- Clamps the rear edge of a plastic control pod to a bracket beneath it, and covers the joints between the pod and its neighbours.
- Datum: x from the pod's centreline, y forward from the deck's front edge, z up from the pod's flat top.
- Threads in the bracket: M4 at x = −119, 0 and 119, y = 24, under the pod's 3 mm wall.
- The deck stands 6.3 mm above z = 0, behind y = 0.
- Joints to cover: with the front rail at x = −135 and, beyond that, along y = 18; with the right rail at x = 129 and, beyond that, along y = 34. All tops are level, but the front rail's front edge, at y = 18, is rounded to a 6 mm radius.
- The sloping key panel starts at y = 39.
- Room sideways: x ±170.
- In plain view, wiped with ethanol; 400 a year.

Three screw heads alone would press on the plastic at three spots. A metal strip under them spreads the clamping along the edge and hides the joints as well.

All the surfaces are level but for the front rail's rounded edge, so a flat piece does. It bridges the groove that this edge leaves beside the pod, but the groove stays open at the strip's left end. The pod's wall is only 3 mm thick, so beneath it a gap of about 1 mm leads on into the pod, and ethanol can run in. The groove must therefore be filled flush with silicone sealant, from the pod's left side to x = −135, before the strip goes on. I cut it from 1.21 mm aluminium 5052, deburr it and powder coat it. Thin sheet keeps the step low: with their 2.2 mm button heads the screws end 3.4 mm up, below the deck's top.

The strip is 314 mm long. It reaches 22 mm past the left joint and 28 mm past the right one. Its width is 34.7 mm, from 0.3 mm in front of the deck to y = 35. That covers the joints at y = 18 and y = 34, except their last 20 mm at the sides, and stops 4 mm before the slope. Three 4.5 mm holes match the threads.

The model, in CadQuery:

```python
"""Pod strip.

Here the pod's centreline is x = 160 and the deck's front edge y = -342; y runs backward. z = 0 is the pod's flat top.
"""

import cadquery as cq

STRIP_T = 1.21
M4_CLEAR = 4.5
FRONT = -342
SEAM = 0.3
POD_X = 160
POD_SEAM = -376
STRIP_W, STRIP_SCREW_Y, STRIP_PITCH = 314, -366, 119
STRIP_SCREWS = [(POD_X + i * STRIP_PITCH, STRIP_SCREW_Y) for i in (-1, 0, 1)]

result = (
    cq.Workplane("XY", origin=(POD_X, POD_SEAM - 1, 0))
    .box(STRIP_W, FRONT - SEAM - (POD_SEAM - 1), STRIP_T, centered=(True, False, False))
    .faces(">Z")
    .workplane(origin=(0, 0, 0))
    .pushPoints(STRIP_SCREWS)
    .hole(M4_CLEAR)
)
```
